- Stops a sheet-steel cabinet door from bending and twisting where its two hinges are screwed on.
- Datum: middle of the door's hinged edge, on the inner face of its skin; x toward the latch, y up, z out of the cabinet.
- Door: 564 wide, 611 high, skin 1.5 thick. All its edges are folded inward to z -16.5, with an inside radius of 1.5.
- Hinge screws, M6, pass through the skin at x 15.5, y ±203 and ±237. Their lock nuts, 10 across flats, are tightened from inside.
- An earth stud with a 12 mm flange stands on the skin at (95.5, 0).
- Free depth behind the skin: 30.
- The door weighs about 6 kg, its centre 280 from the pins. The hinges are 440 apart, so each takes 60 x 280 / 440 = 38 N sideways.
- 40 a year.

Thin skin alone would dish around the hinge screws and let the door sag. The stiffener is a hat section along the hinged edge. Together with the skin it forms a closed box about 30 mm wide, which resists twist far better than a flat strip, and it carries the hinges' pull toward the top and bottom folds.

The flange on the hinge side is 36 mm wide. It doubles the skin under all four screws and leaves room for a socket on the nuts. The other foot reaches 12 mm past the box for spot welds, and ends 6 mm short of the earth stud's flange.

The hat is 16.5 mm deep, level with the door's folds, so nothing sticks out. At 601 mm long it stays 5 mm from the door's ends, clear of the bends. It is laser cut from 1.9 mm DC01 with 6.6 mm screw holes, folded, and powder coated with the door.

The part in CadQuery (millimetres):

```python
"""Door stiffener. A hat that makes a closed box with the door's skin, and carries the hinges' twist to the top and bottom folds.

The origin is at mid-height of the stiffener's near edge, on the skin's inner face, 5 mm in from the door's hinged edge.
z points out of the cabinet, so the hat lies at negative z.
"""

import cadquery as cq

SIDES = (-1, 1)
CLEAR = {3: 3.4, 4: 4.5, 5: 5.5, 6: 6.6}
BAY_W, BAY_TOP, FRAME_Z = 605, 785, 95
TUBE = 38
DOOR_T = 1.52
FLOOR_T = 1.9
TAB_T = 4.76
SILL_Z = FRAME_Z + TUBE
LINTEL_Z = BAY_TOP - TUBE
BAY_OPEN = BAY_W - TUBE
BAY_X = (TUBE + BAY_W) / 2
GAP = 1.5
DOOR_W, DOOR_H, DOOR_FOLD = BAY_OPEN - 2 * GAP, LINTEL_Z - SILL_Z - 2 * GAP, 18
LEAF_HOLE = 17
HINGE_SPAN = 440
STIFFENER_IN, STIFFENER_W, STIFFENER_BOX, STIFFENER_FOOT = 5, 36, 30, 13

# The door's hinge holes, from the stiffener's near edge and its mid-height
STIFFENER_X = BAY_X - DOOR_W / 2 + STIFFENER_IN
DOOR_HOLES = [
    (TUBE + LEAF_HOLE - STIFFENER_X, hinge * HINGE_SPAN / 2 + side * LEAF_HOLE)
    for hinge in SIDES
    for side in SIDES
]

t = FLOOR_T
near, crown = STIFFENER_W - t / 2, DOOR_T - DOOR_FOLD + t / 2
far = near + STIFFENER_BOX
end = far + STIFFENER_FOOT

hat = (
    cq.Workplane("XZ")
    .polyline([
        (0, 0),
        (near + t / 2, 0),
        (near + t / 2, crown + t / 2),
        (far - t / 2, crown + t / 2),
        (far - t / 2, 0),
        (end, 0),
        (end, -t),
        (far + t / 2, -t),
        (far + t / 2, crown - t / 2),
        (near - t / 2, crown - t / 2),
        (near - t / 2, -t),
        (0, -t),
    ])
    .close()
    .extrude(DOOR_H / 2 - STIFFENER_IN, both=True)
)

# Bends, to an inside radius of one thickness
hat = hat.edges("|Y and (not (<X or >X or <Z or >Z))").fillet(t)
hat = hat.edges("|Y and (<Z or >Z) and (not (<X or >X))").fillet(2 * t)

# Hinge holes through the near foot
hat = (
    hat.copyWorkplane(cq.Workplane("XY"))
    .pushPoints(DOOR_HOLES)
    .circle(CLEAR[6] / 2)
    .cutBlind(-TAB_T)
)

result = hat
```
